Please design the trailer wheel for our children's construction kit, 120,000 a year. It pushes onto an octagonal plug that turns freely with it. The plug is 14 mm over flats at its seat, tapers 0.6 degrees a side and is 9 mm long. It is hollow, with ABS walls about 1.5 mm thick. Use only the first 5 mm from the seat; a cap grips the rest and bears on the wheel with a 21 mm flange.

A soft tyre is stretched on afterwards: 17 mm wide, with a relaxed bore of about 71 mm that wants 2% of stretch. Inboard of the seat lies a round flange 20 mm across, and from 14 mm inboard a bar is in the way. The trailer puts about 0.5 N on each wheel at 50 rpm on indoor floors. A child must be able to pull the wheel off by hand, with less than 40 N.

The load is tiny, so plastic and cycle time matter more than strength. I mould it in ABS, parted in the middle of the rim, where the tyre hides the gate.

The rim is 72.6 mm across for the tyre's stretch and 17 mm wide, centred on the hub. Its inner edge lies 6 mm inboard of the seat, 8 mm clear of the bar. The web is 2 mm thick, with four windows that leave spokes 11.5 mm wide; their outer corners are rounded to 3 mm.

The rim's inside is 68 mm across at the web, with 1 degree of draft out to each edge. That leaves a wall of 2.1 to 2.3 mm, which cools no slower than the boss with its walls of 2.4 mm. An inside of 65.6 mm would leave 3.4 mm over the rim's middle 10 mm, which takes about twice as long to cool and costs about 2 g more a wheel.

The boss is 19 mm across and exactly 5 mm thick, so the cap keeps its 4 mm of plug. Inside, four ribs in two opposite pairs grip the plug 0.08 mm tight. Socket and plug then spring oval, which keeps the pull-off force low enough for a child.

The model, in build123d:

```python
"""Wheel."""

import functools
import math
from build123d import *

PORT = 14
PORT_LENGTH = 9
GRIP, GRIP_RIB, RELIEF = 0.08, 1.4, 0.24
PAIRED_RIBS = (0, 45, 180, 225)
DRAFT = 1
SEAT_DRAFT = 0.6
LEAD_IN = 0.4
HUB, HUB_BOSS, WEB = 5, 19, 2  # every wheel takes up HUB of its port; the hub cap grips the rest
WHEEL_WIDTH = 17
RIM, RIM_INSIDE = 72.6, 68  # the wall between them is no thicker than the boss's, so that it cools as fast
WINDOW = 58.5
SPOKE = 11.5
SPOKES = 4


def slope(length, angle=DRAFT):
    return length * math.tan(math.radians(angle))


def ribbed(flats, z, relief=RELIEF, ribs=PAIRED_RIBS):
    """An octagon with a rib on each side whose angle is in ribs: flats is over the ribs, and the sides stand back by half of relief."""
    side, crest = (flats + relief) / 2, GRIP_RIB / 2
    corner = slope(side, 22.5)
    plain = [(side, -corner)]
    raised = [*plain, (side, -crest - 0.3), (flats / 2, -crest), (flats / 2, crest), (side, crest + 0.3)]
    points = [Vector(point).rotate(Axis.Z, turn) for turn in range(0, 360, 45) for point in (raised if turn in ribs else plain)]
    return outline(*points, plane=Plane.XY.offset(z))


def outline(*points, plane=Plane.XY, corner=0):
    with BuildSketch(plane) as sketch:
        with BuildLine():
            Polyline(*points, close=True)
        make_face()
        if corner:
            fillet(sketch.vertices(), corner)
    return sketch.sketch


def half_section(*points):
    """What is revolved about z, as (diameter, height)."""
    return outline(*[(diameter / 2, z) for diameter, z in points], plane=Plane.XZ)


def port_flats(z):
    return PORT - 2 * slope(z, SEAT_DRAFT)


@functools.cache
def socket_room(depth=PORT_LENGTH, beyond=0, ribs=PAIRED_RIBS):
    """What takes a port from below; beyond: how much of the port lies before the mouth."""
    rows = [(port_flats(beyond + z) - GRIP + wider, z) for z, wider in ((0, 2 * LEAD_IN), (LEAD_IN, 0), (depth, 0))]
    with BuildPart() as part:
        loft([ribbed(*row, ribs=ribs) for row in rows], ruled=True)
    return part.part


face, middle = WHEEL_WIDTH / 2, HUB / 2
half = [(0, middle), (HUB_BOSS - 0.2, middle), (HUB_BOSS, WEB / 2), (RIM_INSIDE, WEB / 2), (RIM_INSIDE + 2 * slope(face - WEB / 2), face), (RIM - 2 * slope(face, SEAT_DRAFT), face)]
with BuildSketch(Plane.XY.offset(middle)) as windows:
    Circle(WINDOW / 2)
    with PolarLocations(WINDOW / 2, SPOKES):
        Rectangle(WINDOW, SPOKE, mode=Mode.SUBTRACT)
    Circle(HUB_BOSS / 2 + 1.2, mode=Mode.SUBTRACT)
    fillet([v for v in windows.vertices() if math.hypot(v.X, v.Y) > WINDOW / 3], 3)
with BuildPart() as part:
    revolve(half_section(*[(d, middle + z) for d, z in half], (RIM, middle), *[(d, middle - z) for d, z in half[::-1]]))
    extrude(windows.sketch, WEB, both=True, mode=Mode.SUBTRACT)
    add(socket_room(HUB), mode=Mode.SUBTRACT)

result = part.part
```
